A breaker's body hangs between two side plates, and this part, one on each plate, passes its fore-and-aft forces across. The body has a recess in each side, 198.6 mm long and 6 mm deep, over its full height of 165 mm. The recess floor lies 25 mm from the plate's inner face. Measured from the recess's middle, M30 bolts cross from plate to plate at -74 and +69 mm, 104 mm above and below the axis, and each clamps with 117 kN. Hammering on nothing throws the body forward with 38 kN, shared by two sides. We build 800 a year.

The recess sets the thickness at 25 mm. A length of 198 mm leaves 0.3 mm at each end, close enough to keep the body from hammering back and forth. Each side takes 19 kN on an end face of 6 x 165 mm, which is 19 MPa and easy for S355.

The bolts pass above and below the body, so the pad is 264 mm high, with 12 mm of steel beyond the 32 mm holes. They pull 21.5 mm outside the body's edge. With the pad welded to a 12 mm side plate, two bolts bend the 37 mm section, less a 20 mm hole, with 234,000 x 21.5 / (178 x 37² / 6) = 124 MPa.

The blank is laser-cut, its two key edges are milled to size and the holes drilled. The corners are cut off by 10 mm. There are also two 20 mm holes, 82 mm above and below the axis.

CAD program (OpenSCAD, mm):

```openscad
// Front pad.

$fn = 96;

PAD_T = 25;
BOLT_X = [243, 386];
BOLT_Z = 104;
BOLT_HOLE = 32;
SIDE_BOLTS = [for (x = BOLT_X, z = [BOLT_Z, -BOLT_Z]) [x, z]];
PAD_H = 264;
PAD_CHAMFER = 10;
PAD_X = 218;
FRONT_PAD_L = 198;
PAD_HOLE_D = 20;
PAD_HOLE_X = 343;
PAD_HOLE_Z = 82;
PAD_MID = PAD_X + FRONT_PAD_L / 2;
FRONT_PAD_HOLES = [
    [BOLT_HOLE, [for (p = SIDE_BOLTS) [p.x - PAD_MID, p.y]]],
    [PAD_HOLE_D, [for (z = [PAD_HOLE_Z, -PAD_HOLE_Z]) [PAD_HOLE_X - PAD_MID, z]]]
];

module pad_outline() {
    hull() {
        square([FRONT_PAD_L - 2 * PAD_CHAMFER, PAD_H], center = true);
        square([FRONT_PAD_L, PAD_H - 2 * PAD_CHAMFER], center = true);
    }
}

module pad() {
    linear_extrude(height = PAD_T)
        difference() {
            pad_outline();
            for (hole = FRONT_PAD_HOLES, spot = hole[1])
                translate(spot) circle(d = hole[0]);
        }
}

pad();
```
